The leg drives of our robot have a fixed ring gear, which passes its torque into an aluminium front cover. At the worst joint that is 306 N m, in both directions and with shocks.

Heights count from the joint face between motor housing and cover.

- **Planets:** three pinions at 27 mm radius, 12 teeth, module 1.5, 20°, profile shift 0.4. Their teeth reach up to 9.2 mm. Larger wheels on the same shafts end 0.3 mm below the datum.
- **Cover:** 120 mm outside, with a 105 mm bore.
- **Housing:** its rim, 102 mm inside and 105 outside, enters that bore up to 1.8 mm.
- **Above:** a bearing's retaining disc begins at 9.5 mm.
- **Screws and pins:** at 56 mm radius, six M4 screws at 30°, 90° and so on, and four 4 mm dowels at 45°, 135° and so on.

The gear runs in grease. Twelve go into each robot, 600 a year.

Pinions at 27 mm radius with a 9 mm pitch radius need a ring of 36 mm, so 48 teeth of module 1.5. Each mesh carries 306 / 3 / 0.036 = 2.8 kN, which calls for hardened 42CrMo4. The ring is turned from tube. Its teeth run right through its 9.3 mm thickness, so they can be broached.

A press fit in aluminium might slip under shocks. Instead, six lugs, 12 mm wide and 3 mm thick, sit in pockets of the cover, between the M4 screws. They reach out to 57.5 mm radius. If all share, each takes about 306 / 0.054 / 6 = 944 N, or roughly 100 MPa where its flat flank meets the pocket, which the cover's aluminium stands.

The lugs only take torque. A ground land of 104.94 mm, above them, centres the ring in the cover's bore. Below them the body narrows to 97.5 mm and passes inside the housing's rim, which holds the lugs in with 0.2 mm to spare.

The part in CadQuery (millimetres):

```python
"""Ring gear. Keyed by its lugs, with no slip clutch: the motor gives way to a blow.
z counts from the motor housing's rear face, so the joint face between housing and cover lies at z = 44."""

import math
import cadquery as cq

SLIP = 0.06
HOUSING_L = 44
RING_GEARS = {"hip": (1.5, 12, 48, 0.4), "knee": (1.5, 12, 48, 0.4), "hub": (1, 36, 90, 0)}  # the ring's mesh: module, teeth of planet and ring, the shift of both
BACKLASH = 0.06
RING_D, RING_WAIST, RING_PILOT_Z, RING_Z1 = 105, 94, 51, 53.3
LUG_ROOT_D, LUG_R, LUG_W, LUG_Z0, LUG_Z1 = 98, 57.5, 12, 46, 49


def polar(r, angle):
    return r * math.cos(math.radians(angle)), r * math.sin(math.radians(angle))


def above(z):
    return cq.Workplane("XY", origin=(0, 0, z))


def toothed(module, teeth, shift, on):
    """The opening of a 20 degree involute ring gear, with a tooth space on +x."""
    pitch, pressure = module * teeth / 2, math.radians(20)
    base = pitch * math.cos(pressure)
    root, tip = (pitch + (shift + depth) * module for depth in (-0.8, 1.25))
    middle = (root + tip) / 2
    thick = module * (math.pi / 2 + 2 * shift * math.tan(pressure)) + BACKLASH
    involute = lambda a: math.tan(a) - a
    half = lambda r: math.degrees(thick / 2 / pitch + involute(pressure) - involute(math.acos(base / r)))
    outline = on.moveTo(*polar(root, half(root) - 360 / teeth))
    for k in range(teeth):
        at = 360 * k / teeth
        outline = (
            outline.lineTo(*polar(root, at - half(root)))
            .threePointArc(polar(middle, at - half(middle)), polar(tip, at - half(tip)))
            .threePointArc(polar(tip, at), polar(tip, at + half(tip)))
            .threePointArc(polar(middle, at + half(middle)), polar(root, at + half(root)))
        )
    return outline.close()


def ring_lugs(z, height):
    """The six lugs by which the front cover takes the ring gear's torque."""
    bar = above(z).rect(2 * LUG_R, LUG_W).extrude(height).edges("|Z").fillet(2.1)
    lugs = above(z).circle(LUG_ROOT_D / 2).extrude(height)
    for angle in (0, 60, 120):
        lugs = lugs.union(bar.rotate((0, 0, 0), (0, 0, 1), angle))
    return (
        lugs.edges("|Z")
        .filter(lambda e: abs(math.hypot(e.Center().x, e.Center().y) - LUG_ROOT_D / 2) < 0.1)
        .fillet(3.1)
    )


kind = "hip"

module, _, teeth, shift = RING_GEARS[kind]
waist = RING_D - 2 if kind == "hub" else RING_WAIST
body_r, pilot_r, chamfer = (LUG_ROOT_D - 0.5) / 2, (RING_D - SLIP) / 2, 0.3

body = (
    cq.Workplane("XZ")
    .polyline([
        (0, HOUSING_L),
        (body_r, HOUSING_L),
        (body_r, LUG_Z1),
        (pilot_r, LUG_Z1),
        (pilot_r, RING_PILOT_Z - chamfer),
        (pilot_r - chamfer, RING_PILOT_Z),
        (waist / 2, RING_PILOT_Z),
        (waist / 2, RING_Z1),
        (0, RING_Z1),
    ])
    .close()
    .revolve(360, (0, 0, 0), (0, 1, 0))
)
opening = toothed(module, teeth, shift, above(HOUSING_L)).extrude(RING_Z1 - HOUSING_L)

result = body.union(ring_lugs(LUG_Z0, LUG_Z1 - LUG_Z0)).cut(opening)
```
